A door operator must also bolt to a door's hood, with 3/8 in bolts that fall between its two side frames. We need the piece that connects each bolt to the frame: four per unit, 12,000 a year.

Take the bolt's axis as datum. The frame's 3 mm steel wall flange begins 18.5 to one side, flat on the mounting surface, and the piece must lie in the same plane. It passes through an opening in the frame 45 high, centred on the bolt. Hoods are drilled on site, so allow the bolt several millimetres sideways.

When the door jams, one piece can see 2.5 kN along the mounting surface. That pull acts 86 out from the surface, so it also tries to pry the piece off. Dry indoor use.

The tab continues the flange's plane, so it is flat 3 mm S235 with two ribs, laser-cut, welded to the flange's edge and zinc-plated with the frame. Folding it from the frame isn't possible, because it would have to stand across the flange's own bend.

It is 36.5 high, which leaves about 4 above and below in the opening, and the free end is round. An 11 x 26 slot gives the bolt 7.5 either way. At the far end of that slot the lever to the weld is 26, so 2.5 kN bends the tab in its plane with 65 N m. Over the plain plate's section modulus of 3 × 36.5² / 6 = 666 mm³ that is 98 MPa.

Prying is the weak direction, and a plain tab, only 3 mm thick, is too weak for it. A frame's two tabs share 5 kN × 86 = 430 N m, and their bolts sit 78 and 218 above the frame's lower edge, on which it can tip. The upper bolt then holds 430,000 × 218 / (78² + 218²) = 1,750 N. At the lever of 26 that is 45.5 N m. Over a plain tab's 36.5 × 3² / 6 = 55 mm³ it makes about 830 MPa, and S235 yields at 235. Even if the bolt's head kept the tab flat and halved this, a plain one would bend for good.

So the tab has two S235 ribs, 4 thick and standing 9 off the face away from the hood. They run along its upper and lower edges, from where the round end begins, through the opening and 20 onto the flange, and are welded to both. That leaves 28.5 between them for the bolt's washer, raises the section modulus to 262 mm³ and brings the stress down to about 174 MPa. The 65 N m in the tab's plane act at the same time. The ribs raise the modulus that way to 1,713 mm³, so they add 38 MPa, and the worst corner sees about 212, not far under 235. That case still needs a load test, tab and flange together.

Because the ribs lap over the flange, the tab goes in through the opening from between the frames, and is then welded. The ribs end 12 from the mounting surface, which leaves 2 to the pull cable that hangs past the lower left tab.

The model, in CadQuery:

```python
"""Hood tab."""

import cadquery as cq

PLATE = 3
INSIDE = 73
OUTSIDE = INSIDE + PLATE
HOOD_X = 60.5
BOLT_SLOT = 11
RIB, RIB_HEIGHT, RIB_LAP = 4, 9, 20  # thick, off the plate, onto the flange

root = OUTSIDE + PLATE - HOOD_X
length, width = 51, 36.5
arc_x = -(length - width) / 2
rib_end = root + RIB_LAP
rib_x, rib_y = (arc_x + rib_end) / 2, (width - RIB) / 2

# a brake can't leave it standing across the wall bend, so it is welded on
result = (
    cq.Workplane("XY")
    .moveTo(root, -width / 2)
    .lineTo(arc_x, -width / 2)
    .threePointArc((-length / 2, 0), (arc_x, width / 2))
    .lineTo(root, width / 2)
    .close()
    .moveTo(0, 0)
    .slot2D(26, BOLT_SLOT)
    .extrude(PLATE / 2, both=True)
    # ribs against prying, on the face away from the hood
    .faces(">Z")
    .workplane()
    .pushPoints([(rib_x, -rib_y), (rib_x, rib_y)])
    .rect(rib_end - arc_x, RIB)
    .extrude(RIB_HEIGHT)
)
```
